A spraying drone's arm is a 32 mm tube held at its root by two clamps, 50 mm apart along the tube. This part is the lower half of one clamp. Heights are from the frame plate it stands on.

- Tube axis at 20 mm. The tube must lift out for repair.
- Plate below: 3 mm thick, with 4.5 mm holes 21 mm to each side of the tube's axis.
- Upper clamp half: from 20.5 to 40 mm, with 4.5 mm holes on the same lines. A 2 mm plate lies on top of it.
- In the inner clamp, a 4.05 mm hole in the tube's underside must fix the tube's angle and place.
- Full thrust is 125 N upward, 487 mm beyond the outer clamp. It presses the inner saddle down with 1.2 kN and lifts the outer clamp with 1.3 kN.
- Rain and fertiliser.
- 16,000 a year.

At 16,000 a year a die casting in A380 pays, with only holes to finish. The tube lies in a 3 mm shell between two posts that stand on the plate, so the screws' pull goes straight down.

The posts are tapped M4 right through. One screw comes up from the plate and another down through the upper half, in the same thread. With M4 × 10 and M4 × 30 they reach 7 and 7.5 mm in, and do not meet in the 19.5 mm height. The outer clamp's 1.3 kN lift is about 0.67 kN per post.

The saddle ends 0.5 mm below the tube's axis, so the halves grip before they touch. A central boss is reamed 3.98 mm for a pressed 4 mm dowel, which stands up 2 mm into the tube's hole. All saddles have this hole, so one casting and one drilling jig serve both places. The screw holes are cored from both ends.

The part in build123d (millimetres):

```python
"""Root saddle."""

import math
from build123d import *

ARM_Z = 449
CAST_DRAFT = 2
DOWEL_SEAT = 3.98
PLATE_TOP = 429
ROOT_W, ROOT_T, ROOT_H, ROOT_SCREW = 51.6, 12, 19.5, 21
ARM_D = 32
SIDES = (1, -1)


def tan(degrees):
    return math.tan(math.radians(degrees))


def rod(d, start, end, draft=0):
    """A round bar, d across at its start, that narrows by the draft."""
    start, end = Vector(start), Vector(end)
    plane, length = Plane(start, z_dir=end - start), (end - start).length
    return Solid.make_cone(d / 2, d / 2 - length * tan(draft), length, plane) if draft else Solid.make_cylinder(d / 2, length, plane)


def pad(u0, u1, v0, v1, w0, w1, draft=0, plane=Plane.XY):
    """A block from w0 to w1 along the plane's normal, that narrows by the draft."""
    e = abs(w1 - w0) * tan(draft)
    rims = [Wire.make_polygon([plane.from_local_coords(p) for p in ((u0 + k, v0 + k, w), (u1 - k, v0 + k, w), (u1 - k, v1 - k, w), (u0 + k, v1 - k, w))]) for k, w in ((0, w0), (e, w1))]
    return Solid.make_loft(rims, ruled=True)


def root_bore():
    return rod(ARM_D, (-ROOT_T, 0, ARM_Z - PLATE_TOP), (ROOT_T, 0, ARM_Z - PLATE_TOP))


def root_outline():
    return pad(-ROOT_T / 2, ROOT_T / 2, -ROOT_W, ROOT_W, ROOT_H, 0, CAST_DRAFT)


def root_pins():
    """The cores of the screw holes, which meet half way."""
    return [rod(3.1, (0, s * ROOT_SCREW, ROOT_H), (0, s * ROOT_SCREW, ROOT_H / 2), 1.7) for s in SIDES]


hole = 4
dowel = True

axis = ARM_Z - PLATE_TOP
with BuildPart() as half:
    add(rod(ARM_D + 6, (-ROOT_T, 0, axis), (ROOT_T, 0, axis)) & root_outline())
    add([pad(-2, 2, -ROOT_SCREW, ROOT_SCREW, ROOT_H, 0, 1.5), rod(9, (0, 0, 6), (0, 0, 0), CAST_DRAFT)])
    add([rod(ROOT_W - 2 * ROOT_SCREW, (0, s * ROOT_SCREW, ROOT_H), (0, s * ROOT_SCREW, 0), 1.2) for s in SIDES])
    add([root_bore(), *root_pins(), *[pin.mirror(Plane.XY.offset(ROOT_H / 2)) for pin in root_pins()]], mode=Mode.SUBTRACT)
    if hole:
        with Locations((0, ROOT_SCREW), (0, -ROOT_SCREW)):
            Hole(hole / 2)
    if dowel:
        Hole(DOWEL_SEAT / 2)

result = half.part
```
